- A pool robot has four of these under its hulls. Pulled out by 40 mm, they keep it off shallow shelves, and it can stand on them ashore.
- Datum: the underside of the foot with the leg in.
- Socket: upright, from 3 mm, where its lower end stops the foot, up to 104 mm; 12.4 x 16.4 mm at its narrowest, at 65 mm, and slightly wider toward both ends. A key 3.6 mm wide and 2.6 mm high runs down one narrow wall.
- The opposite wall has a window 7.4 mm wide, from 54 to 57.2 mm, with a square sill. It also has a notch from about 94 mm up, whose sill slopes 40° from the vertical.
- Load: 16 N upward on an extended leg, which must hold. By hand it must move either way, and must not fall out.
- Under water; 80,000 a year.

The leg must slide, click at two heights and stop at the end of its travel. Acetal slides and springs well enough to do all this in one moulding, without a loose spring.

The body is a 12 x 16 mm channel, 103 mm long, with walls of 1.5 to 3 mm and cross ribs. It has 0.2 mm of play a side at the socket's narrowest and 0.8 mm at its lower end. A slot down its open side clears the key, so it goes in only one way round.

A tongue 6.2 mm wide and 3 mm thick is cut free in the web, with a 2.4 mm hook near its tip. Pressed in by 2.2 mm at 28 mm from its root, it strains 1.5 x 3 x 2.2 / 28² = 1.3 % and pushes back with about 10 N.

The hook's sloping top should hold an extended leg to about 20 N, above the 16 N load; this is to be tested. Its square underside lands on the window's sill and stops the leg at 40 mm. In the notch, the sloping sill lets a pull release it.

The part in build123d (millimetres):

```python
"""Leg. A ribbed channel on a foot. Its web faces +y and carries a tongue that presses with 10 N.
The tongue's hook holds 10 N retracted and 20 N extended, so that the robot stands on its legs; the hook's square underside stops the leg from coming out."""

import math
from build123d import *

DRAFT = 1.0
CORE_DRAFT = 0.6  # bores, ribs and sliding faces
LEG_W = 12
LEG_D = 16
LEG_H = 103
LEG_WALL = 1.8
FOOT_T = 3
TONGUE_ROOT, TONGUE_W, TONGUE_T = 67, 6.2, 3
CATCH_Z, CATCH_L, CATCH_H, CATCH_FLANK, CATCH_RAMP = 94, 3.4, 2.4, 50, 40  # the hook's square underside and size; degrees of its upper flank and of the socket's ramp
SOCKET_KEY = (3.6, 2.6)


def tan(degrees):
    return math.tan(math.radians(degrees))


def point(axis, u, v, level):
    return Vector(*{"X": (level, u, v), "Y": (u, level, v), "Z": (u, v, level)}[axis])


def across(half):
    """A whole outline from the half with u >= 0."""
    return [*half, *[(-p[0], *p[1:]) for p in half[::-1] if p[0]]]


def rect(u0, u1, v0, v1, r=0):
    return [(u0, v0, r), (u1, v0, r), (u1, v1, r), (u0, v1, r)]


def corners(outline, inset=0.0):
    """The outline's corners, moved in by inset: place, way in, way out and radius."""
    flat = [Vector(p[0], p[1]) for p in outline]
    hand = math.copysign(1, sum(a.cross(b).Z for a, b in zip(flat, flat[1:] + flat[:1])))
    for before, here, after, given in zip(flat[-1:] + flat, flat, flat[1:] + flat[:1], outline):
        a, b = (here - before).normalized(), (after - here).normalized()
        radius = given[2] if len(given) > 2 else 0
        inward = Vector(-a.Y - b.Y, a.X + b.X) * (hand / (1 + a.dot(b)))
        yield here + inward * inset, a, b, radius and max(radius - inset * hand * math.copysign(1, a.cross(b).Z), 0.3)


def contour(outline, level, axis="Z", inset=0.0):
    """The closed wire of an outline, with its corners rounded."""
    runs = []
    for here, a, b, radius in corners(outline, inset):
        half = math.acos(max(min(a.dot(b), 1), -1)) / 2
        spots = [here - a * radius * math.tan(half), here + (b - a).normalized() * radius * (1 / math.cos(half) - 1), here + b * radius * math.tan(half)] if radius else [here]
        runs.append([point(axis, p.X, p.Y, level) for p in spots])
    edges = []
    for run, following in zip(runs, runs[1:] + runs[:1]):
        edges += [Edge.make_three_point_arc(*run)] if len(run) > 1 else []
        edges.append(Edge.make_line(run[-1], following[0]))
    return Wire(edges)


class Pad(BasePartObject):
    """An outline extruded from start to end; it narrows toward the end by the draft."""

    def __init__(self, outline, start, end, draft=0.0, axis="Z", inset=0.0, mode=Mode.ADD):
        first = contour(outline, start, axis, inset)
        if draft:
            solid = Solid.make_loft([first, contour(outline, end, axis, inset + abs(end - start) * tan(draft))], ruled=True)
        else:
            solid = Solid.extrude(Face(first), point(axis, 0, 0, end - start))
        super().__init__(solid, mode=mode)


CUT = Mode.SUBTRACT

web, half, slit, tip = LEG_D / 2, LEG_W / 2, 1, CATCH_Z + CATCH_L
with BuildPart() as leg:
    Pad([(-half, 1), (half, 1), (half, LEG_H - 1.5), (half - 1, LEG_H), (1 - half, LEG_H), (-half, LEG_H - 1.5)], web, -web, CORE_DRAFT, "Y")
    Pad(rect(-half - 1.5, half + 1.5, 0, FOOT_T, 0.8), web, -web - 1.5, CORE_DRAFT, "Y")
    Pad(rect(-half - 1.5, half + 1.5, 0, FOOT_T, 0.8), web, web + 1.5, CORE_DRAFT, "Y")
    for low, high, thick in ((FOOT_T, 24, LEG_WALL), (25.8, 48, LEG_WALL), (49.8, TONGUE_ROOT - 2.4, TONGUE_T), (TONGUE_ROOT - 0.6, LEG_H - LEG_WALL, TONGUE_T)):
        Pad(rect(LEG_WALL - half, half - LEG_WALL, low + 0.1, high, 0.6), web - thick, -web - 1, -CORE_DRAFT, "Y", mode=CUT)
    Pad(rect(-SOCKET_KEY[0] / 2 - 0.6, SOCKET_KEY[0] / 2 + 0.6, FOOT_T + 1, LEG_H + 1), SOCKET_KEY[1] + 0.2 - web, -web - 1, -DRAFT, "Y", mode=CUT)  # way of the socket's key
    Pad(across([(TONGUE_W / 2 + slit, tip + slit), (TONGUE_W / 2 + slit, TONGUE_ROOT), (TONGUE_W / 2, TONGUE_ROOT), (TONGUE_W / 2, tip)]), web, web - TONGUE_T, -CORE_DRAFT, "Y", mode=CUT)
    Pad([(web, CATCH_Z), (web + CATCH_H - 0.6, CATCH_Z), (web + CATCH_H, CATCH_Z + 0.6 / tan(CATCH_RAMP)), (web + CATCH_H, tip - CATCH_H / tan(CATCH_FLANK)), (web, tip)], -TONGUE_W / 2, TONGUE_W / 2, axis="X")

result = leg.part
```
